The part that bolts a robot joint's gearhead to the arm has these neighbours. Heights are from its motor-side face, in mm.
- Arm wall: mounting face at 10, bore 85 H7 above it, four M8 bolts on a 72 square; 100 square free behind the wall.
- Iron ring gear at 0: Ø85 outside, Ø56.02 pilot 4 high, O-ring 56 x 1.5, six M5x20 screws on Ø72 from 30° entering 9, a 4 mm pin on Ø72 at 15° standing out 3.75.
- Steel bearing ring at 19: Ø66.02 pilot reaching down 4, O-ring 66 x 1.5, six M4 threads 7 deep on Ø78 from 0°, a 3 mm pin on Ø77 at 90° standing out 3.5.
- A Ø50 cup turns through the middle. Both pilots must run true within 0.012.
- 129 N m of torque, 145 N m of tilt with 2 kN sideways, 3 kN endwise, 0 to 70 °C, low mass.
- Quantity: 1,500 a year.

It must be light and accurate, with faces on all sides, so it is milled and turned from 6061-T6.

A 90 mm square plate, 10 thick, takes the M8 bolts and leaves 4.75 outside each 8.5 hole. Above it a Ø85 collar, 9 high, centres in the wall.

The Ø56 bore opens upward into the Ø66 one. Both can be bored from the top in one holding, which keeps them true to each other. Each has a step for its O-ring.

The bearing ring's screws come from below, in counterbores 4.5 deep, so an M4x20 enters the ring by 5.5. The ring gear then covers their heads; only a 0.25 sliver of each counterbore shows outside Ø85. The M5 threads are 10.5 deep.

At 70 °C the Ø56 bore outgrows the iron pilot by 56 × 12 × 10⁻⁶ × 50 = 0.034, and the Ø66 bore outgrows the steel one by 0.040. Both exceed the 0.02 press, so the screws must hold the centring then.

CAD program (CadQuery, mm):

```python
"""Housing. Square mounting flange with its locating collar, 85 h7. Origin: the underside."""

import math
import cadquery as cq

Z_HOUSING = 54
Z_MOUNT = 64
Z_RING = 73
EDGE = 0.3
NOSE = 0.4  # radius in turned corners
PIN_PLAY = 0.1
DRILL_POINT = 140
SINK = 0.5  # a hole's mouth is countersunk this much wider
PITCH = {4: 0.7, 5: 0.8, 6: 1.0}
TAP_DRILL = {4: 3.3, 5: 4.2, 6: 5.0}
CLEARANCE = {4: 4.5, 5: 5.5}
COUNTERBORE = {4: 7.5, 5: 9.5}
CORD_DEPTH = 1.2
CORD_ROOM = 2
BODY_D = 85
PILOT_D, PILOT_H = 56, 4
RING_PILOT_D = 66
PLUG_ANGLE = 90
PIN_D = 3
PLUG_PIN_CIRCLE = 77
PLUG_PIN_OUT = 3.5
RING_SCREW = 4
RING_SCREWS = 6
RING_CIRCLE = 78
SQUARE, SQUARE_R, SQUARE_EDGE = 90, 9, 0.25
SQUARE_H = Z_MOUNT - Z_HOUSING
HOUSING_H = Z_RING - Z_HOUSING
MOUNT_HOLE, MOUNT_PITCH = 8.5, 72
RING_SEAT_DEPTH = PILOT_H + 0.5
RING_HEAD_DEPTH = 4.5
PIN_HOLE_DEPTH = 4.5
SPLINE_SCREW, SPLINE_SCREWS, SPLINE_CIRCLE, SPLINE_ANGLE = 5, 6, 72, 30
SPLINE_THREAD_DEPTH = 10.5
DOWEL_D = 4
DOWEL_ANGLE = 15


def polar(diameter, angle):
    return diameter / 2 * math.cos(math.radians(angle)), diameter / 2 * math.sin(math.radians(angle))


def drilled_depth(thread, depth):
    """The core hole runs on three pitches past its thread."""
    return depth + 3 * PITCH[thread]


def point_length(diameter):
    return diameter / 2 / math.tan(math.radians(DRILL_POINT / 2))


def blind_hole(diameter, depth):
    """A drilled hole with its mouth at the origin, running down."""
    r = diameter / 2
    return (
        cq.Workplane("XZ")
        .polyline([(0, 0), (r + SINK / 2, 0), (r, -SINK / 2), (r, -depth), (0, -depth - point_length(diameter))])
        .close()
        .revolve(360, (0, 0, 0), (0, 1, 0))
    )


def tapped_hole(thread, depth):
    core, end = TAP_DRILL[thread], drilled_depth(thread, depth)
    r = thread / 2
    return (
        cq.Workplane("XZ")
        .polyline([
            (0, 0), (r + SINK / 2, 0), (r, -SINK / 2), (r, -depth),
            (core / 2, -depth), (core / 2, -end), (0, -end - point_length(core)),
        ])
        .close()
        .revolve(360, (0, 0, 0), (0, 1, 0))
    )


def upward(hole):
    """Holes that enter the underside from below."""
    return hole.rotate((0, 0, 0), (1, 0, 0), 180)


PLUG_PIN_AT = polar(PLUG_PIN_CIRCLE, PLUG_ANGLE)
DOWEL_AT = polar(SPLINE_CIRCLE, DOWEL_ANGLE)

flange = (
    cq.Workplane("XY")
    .box(SQUARE, SQUARE, SQUARE_H, centered=(True, True, False))
    .edges("|Z")
    .fillet(SQUARE_R)
    .faces(">Z")
    .workplane(origin=(0, 0, 0))
    .rarray(MOUNT_PITCH, MOUNT_PITCH, 2, 2)
    .hole(MOUNT_HOLE)
    .faces("|Z")
    .edges()
    .chamfer(SQUARE_EDGE)
)

body_r = BODY_D / 2
collar = (
    cq.Workplane("XZ")
    .moveTo(0, 0)
    .lineTo(body_r + 1, 0)
    .lineTo(body_r + 1, SQUARE_H)
    .lineTo(body_r + NOSE, SQUARE_H)
    .tangentArcPoint((body_r, SQUARE_H + NOSE), relative=False)
    .lineTo(body_r, HOUSING_H - EDGE)
    .lineTo(body_r - EDGE, HOUSING_H)
    .lineTo(0, HOUSING_H)
    .close()
    .revolve(360, (0, 0, 0), (0, 1, 0))
)

# pilots and O-ring seats
top_step, seat = HOUSING_H - CORD_DEPTH, HOUSING_H - RING_SEAT_DEPTH
pilot_r, ring_r = PILOT_D / 2, RING_PILOT_D / 2
bore = (
    cq.Workplane("XZ")
    .moveTo(0, 0)
    .lineTo(pilot_r + CORD_ROOM, 0)
    .lineTo(pilot_r + CORD_ROOM, CORD_DEPTH - NOSE)
    .tangentArcPoint((pilot_r + CORD_ROOM - NOSE, CORD_DEPTH), relative=False)
    .lineTo(pilot_r + EDGE, CORD_DEPTH)
    .lineTo(pilot_r, CORD_DEPTH + EDGE)
    .lineTo(pilot_r, seat - EDGE)
    .lineTo(pilot_r + EDGE, seat)
    .lineTo(ring_r - NOSE, seat)
    .tangentArcPoint((ring_r, seat + NOSE), relative=False)
    .lineTo(ring_r, top_step - EDGE)
    .lineTo(ring_r + EDGE, top_step)
    .lineTo(ring_r + CORD_ROOM - NOSE, top_step)
    .tangentArcPoint((ring_r + CORD_ROOM, top_step + NOSE), relative=False)
    .lineTo(ring_r + CORD_ROOM, HOUSING_H)
    .lineTo(0, HOUSING_H)
    .close()
    .revolve(360, (0, 0, 0), (0, 1, 0))
)

housing = (
    flange.union(collar)
    .cut(bore)
    .faces("<Z")
    .workplane(origin=(0, 0, 0))
    .polarArray(RING_CIRCLE / 2, 0, 360, RING_SCREWS)
    .cboreHole(CLEARANCE[RING_SCREW], COUNTERBORE[RING_SCREW], RING_HEAD_DEPTH, HOUSING_H)
)

spline_hole = upward(tapped_hole(SPLINE_SCREW, SPLINE_THREAD_DEPTH)).val()
spline_holes = (
    cq.Workplane("XY")
    .polarArray(SPLINE_CIRCLE / 2, SPLINE_ANGLE, 360, SPLINE_SCREWS)
    .eachpoint(lambda loc: spline_hole.moved(loc))
)
dowel_hole = upward(blind_hole(DOWEL_D + PIN_PLAY, PIN_HOLE_DEPTH)).translate((*DOWEL_AT, 0))
plug_pin_hole = blind_hole(PIN_D + PIN_PLAY, PLUG_PIN_OUT + 0.5).translate((*PLUG_PIN_AT, HOUSING_H))

result = housing.cut(spline_holes).cut(dowel_hole).cut(plug_pin_hole)
```
